The shaft joins a drone motor's rotating bell to its bearings.

- Datum: top face of the bell; depths run downward.
- Bell: 8.00 mm bore, from 0 to 6.4 mm deep, fixed to the shaft for good.
- Two bearings with 8 mm bore, at 7 to 13 and 23 to 29 mm. Their inner rings must be able to slide on the shaft, as a 25 N spring preloads them.
- Under the lower bearing an 11 mm spacer ring, held by an M4 screw, carries the shaft's pull into the inner ring.
- Above the datum the propeller's hub has a 12.00 mm bore and must be centred.
- Load: 108 N upward from the bell. Drive torque goes straight from bell to propeller.
- 6,200 rpm, outdoors, in an open motor.
- 300 a year.

Lift tries to pull the bell off the top, so the shaft has a head there. It is 11.96 mm across and 3 mm high, and the bell bears on its underside. The same head centres the propeller, with 0.04 mm of play.

Below it the seat is 8.03 mm, a 0.03 mm press in the bell. The journal is 7.99 mm, so the bearings' inner rings can slide under their spring. That sliding would wear a soft shaft. I therefore take 420 stainless, which hardens to 45 HRC and stands rain, and grind the seats after hardening.

The shaft is 32 mm long and ends flush with the lower bearing, where the spacer closes on it. Its M4 thread is 10 mm deep. Round that thread 38 mm² of steel remains, and 108 N makes 3 MPa there. Size follows the bearings, not strength.

CAD program (build123d, mm):

```python
"""Motor shaft. z rises toward the propeller; the bell's top face, the datum, lies at z = MOTOR_H."""

from build123d import *

LEAD_IN = 0.3
MOTOR_H = 32
STATOR_Z = 10
STATOR_H = 15
BEARING_Z = (3, 19)
PRELOAD_GAP = 0.6
BELL_LIP_Z = STATOR_Z + STATOR_H + PRELOAD_GAP
SHAFT_D, SHAFT_PRESS, SHAFT_PLAY, SHAFT_HEAD_D, SHAFT_HEAD_H, SHAFT_TAP = 8, 0.03, 0.01, 12, 3, 10  # the inner rings slide on it
UP = (Align.CENTER, Align.CENTER, Align.MIN)
CUT = Mode.SUBTRACT


def half_section(points, plane=Plane.XZ):
    """The face that a round piece is revolved from: (radius, z), or (x, radius) on Plane.XY."""
    with BuildSketch(plane) as section:
        Polygon(*points, align=None)
    return section.sketch


SHAFT_END, SHAFT_TOP, SHAFT_HEAD_R = BEARING_Z[0], MOTOR_H + SHAFT_HEAD_H, SHAFT_HEAD_D / 2 - 0.02
JOURNAL_R, SHAFT_SEAT_R = (SHAFT_D - SHAFT_PLAY) / 2, (SHAFT_D + SHAFT_PRESS) / 2
SHAFT_SHANK = [(JOURNAL_R - LEAD_IN, SHAFT_END), (JOURNAL_R, SHAFT_END + LEAD_IN), (JOURNAL_R, BELL_LIP_Z - LEAD_IN), (SHAFT_SEAT_R, BELL_LIP_Z), (SHAFT_SEAT_R, MOTOR_H), (SHAFT_HEAD_R, MOTOR_H)]
SHAFT_CROWN = [(SHAFT_HEAD_R - 0.5, SHAFT_TOP), (SHAFT_HEAD_R, SHAFT_TOP - 0.5)]

with BuildPart() as shaft:
    revolve(half_section([(0, SHAFT_END), *SHAFT_SHANK, *reversed(SHAFT_CROWN), (0, SHAFT_TOP)]), Axis.Z)
    with Locations((0, 0, SHAFT_END)):
        Cylinder(2, SHAFT_TAP, align=UP, mode=CUT)

result = shaft.part
```
